To tension a toothed belt, an M4 jack screw, which turns in a nut in the idler's sliding strap, draws that strap away from the motor, and this part is the fixed anchor that the screw pulls against. Taking the idler's middle position and its flat seat as datum, the jack screw runs 8 mm above the seat, the strap's upright face lies 23 mm behind the axis and moves 3 mm either way, and the seat is 10 mm thick with two M4 threads 32 mm behind the axis, 16 mm apart. The two belt runs pull with 135 N together; on the X axis bars stand 15 mm to either side of the jack screw's line, on the Y axes a carriage passes 30 mm above the seat and its rail block 14.5 mm to one side of that line, and 600 are needed a year.

The pull is small but acts above the seat, so tipping decides the shape. 135 N × 8 mm about the front edge, with the screws 5 mm behind it, gives 216 N, or 108 N a screw. M4 carries that easily.

A plain block milled from 6061-T6 bar is enough: 10 long, 26 wide and 13 high. Its front face lies 27 behind the axis, so 1 mm remains when the strap is drawn fully back. The width leaves 2 mm to each bar, and 1.5 mm to the passing rail block.

All three holes are 4.5 clearance holes. The jack screw passes between the two fixing screws with 3.5 mm of metal on each side, and its head bears on the rear face, where a spanner reaches it. It needs no thread here, because the strap carries the nut. The block stays uncoated.

The model, in build123d:

```python
"""Tension block."""

from functools import cache
from build123d import *

CLEAR = {3: 3.4, 4: 4.5, 5: 5.5, 6: 6.6, 8: 9.0}
UP = (0, 0, 0)
LEFT = (0, -90, 0)


def pair(half, middle=0):
    return middle - half, middle + half


def facing(way, xs, ys, zs):
    """A grid of places whose z axis points out of the face."""
    xs, ys, zs = (v if isinstance(v, tuple) else (v,) for v in (xs, ys, zs))
    return [Location((x, y, z), way) for x in xs for y in ys for z in zs]


TENSION_X, TENSION_W, TENSION_H, JACK_Z = (-37, -27), 26, 13, 8
TENSION_HOLES = facing(UP, sum(TENSION_X) / 2, pair(8), TENSION_H)
JACK = Location((TENSION_X[0], 0, JACK_Z), LEFT)


def block(x, y, z, mode=Mode.ADD):
    """A box between limits."""
    with Locations([(sum(x) / 2, sum(y) / 2, sum(z) / 2)]):
        Box(abs(x[1] - x[0]), abs(y[1] - y[0]), abs(z[1] - z[0]), mode=mode)


def turned(profile, places=(Pos(),), mode=Mode.ADD):
    """A profile of (diameter, z) revolved about the z axis of each place."""
    section = Face(Wire.make_polygon([(d / 2, 0, z) for d, z in profile]))
    with Locations(*places):
        add(Solid.revolve(section, 360, Axis.Z), mode=mode)


def rod(d, z, places=(Pos(),), mode=Mode.ADD):
    turned([(0, z[0]), (d, z[0]), (d, z[1]), (0, z[1])], places, mode)


def drill(places, d, depth):
    rod(d, (-depth, 0), places, Mode.SUBTRACT)


@cache
def make_tension_block():
    with BuildPart() as anchor:
        block(TENSION_X, pair(TENSION_W / 2), (0, TENSION_H))
        drill(TENSION_HOLES, CLEAR[4], TENSION_H)
        drill([JACK], CLEAR[4], TENSION_X[1] - TENSION_X[0])
    return anchor.part


result = make_tension_block()
```
